- Holds one wheel's gearmotor upright on a robot's floor plate, and closes the inner end of that wheel's dust housing. The same piece should serve left and right; 4,000 a year.
- Datum: the wheel's axis, 26 mm above the plate's top.
- Gearbox: 42 mm square, centring register 25 mm across and 2 mm long, four M4 threads on a 46 mm circle at 45°. Its 12 mm output shaft passes through toward the wheel.
- Housing: a thin sheet arch, 46 mm inside radius about the axis with straight legs down to the plate. M4 screws enter through its legs, 6 mm below the axis.
- Plate: 5.5 mm holes 37 mm to each side of the axis, for screws from below; 4 mm dowels 26 mm to each side, 6 mm proud.
- The tyre carries up to 150 N, its middle 26 mm outside the gearbox's face.

The housing wants an arch and the gearbox wants a flat face, so one upright plate does both jobs. I laser the arch outline from 10 mm 6061 aluminium, then bore it for the gearbox and mill the foot.

Ten millimetres is there for the edges: the foot takes M5 threads 11 mm deep, and the sides take M4 threads for the housing. The tyre's 150 N acts 21 mm from the plate's middle, 3.15 N·m. Over half the foot's width that pulls 3.15 / 0.005 = 630 N. The floor plate also hangs from these screws, which adds the 150 N itself: 780 N, or 390 N a screw, which M5 takes easily.

The 25 mm bore centres the gearbox and has a 0.4 mm lead-in. For the dowels the foot has one round hole of 4.02 mm and one slot, so their scatter doesn't matter but the wheel's heading does get set. Turned about, the plate fits the other side.

The part in CadQuery (millimetres):

```python
"""Drive bracket, drawn lying down: y is up on the robot, and y = 0 is the ground under the tyre, AXLE_Z below the wheel's axis.
The gearbox bears on its upper face, z = PLATE."""

import math
import cadquery as cq

SKIRT_Z = 10
ARCH_R = 46
AXLE_Z = 40
CLEAR = {3: 3.4, 3.5: 3.9, 4: 4.5, 5: 5.5, 6: 6.6}  # clearance holes, ISO 273 medium
CHASSIS_T = 4
DECK = SKIRT_Z + CHASSIS_T  # top of the chassis
PLATE = 10
DOWEL_D = 4
DOWEL_FIT = 0.02
DOWEL_DEPTH = 7
DOWEL_SLOT = (5, DOWEL_D + DOWEL_FIT)  # the second dowel of a pair stands in a slot that points at the first
MOTOR_PCD = 46
GEARBOX_PILOT = 25
BRACKET_FEET = (-37, 37)
BRACKET_DOWELS = (-26, 26)
HOUSING_FIX_Z = 34
HOUSING_TAP = 9
LEAD_IN = 0.4
SIDES = (">X", "<X")  # the plate's edges toward +x and -x


def polar(r, degrees):
    return r * math.cos(math.radians(degrees)), r * math.sin(math.radians(degrees))


FLANGE_HOLES = [polar(MOTOR_PCD / 2, 45 + 90 * k) for k in range(4)]

FOOT_TAP = 11


def upright(outline, feet, dowels):
    """A plate that stands on the chassis, with M5 threads in its foot, a hole for the first dowel and a slot for the second."""
    plate = outline.extrude(PLATE)
    for d, depth, places in ((5, FOOT_TAP, feet), (DOWEL_D + DOWEL_FIT, DOWEL_DEPTH, dowels[:1])):
        plate = (
            plate.faces("<Y")
            .workplane(origin=(0, DECK, PLATE / 2))
            .pushPoints([(along, 0) for along in places])
            .hole(d, depth)
        )
    return (
        plate.faces("<Y")
        .workplane(origin=(0, DECK, PLATE / 2))
        .pushPoints([(along, 0) for along in dowels[1:]])
        .slot2D(*DOWEL_SLOT)
        .cutBlind(-DOWEL_DEPTH)
    )


def arch_outline(r=ARCH_R):
    return (
        cq.Workplane("XY")
        .moveTo(-r, AXLE_Z)
        .lineTo(-r, DECK)
        .lineTo(r, DECK)
        .lineTo(r, AXLE_Z)
        .threePointArc((0, AXLE_Z + r), (-r, AXLE_Z))
        .close()
    )


bracket = (
    upright(arch_outline(), BRACKET_FEET, BRACKET_DOWELS)
    .faces(">Z")
    .workplane(origin=(0, AXLE_Z, PLATE))
    .pushPoints([(0, 0)])
    .cskHole(GEARBOX_PILOT, GEARBOX_PILOT + 2 * LEAD_IN, 90)
    .faces(">Z")
    .workplane(origin=(0, AXLE_Z, PLATE))
    .pushPoints(FLANGE_HOLES)
    .hole(CLEAR[4])
)
for side in SIDES:
    bracket = (
        bracket.faces(side)
        .workplane(origin=(0, HOUSING_FIX_Z, PLATE / 2))
        .pushPoints([(0, 0)])
        .hole(4, HOUSING_TAP)
    )

result = bracket
```
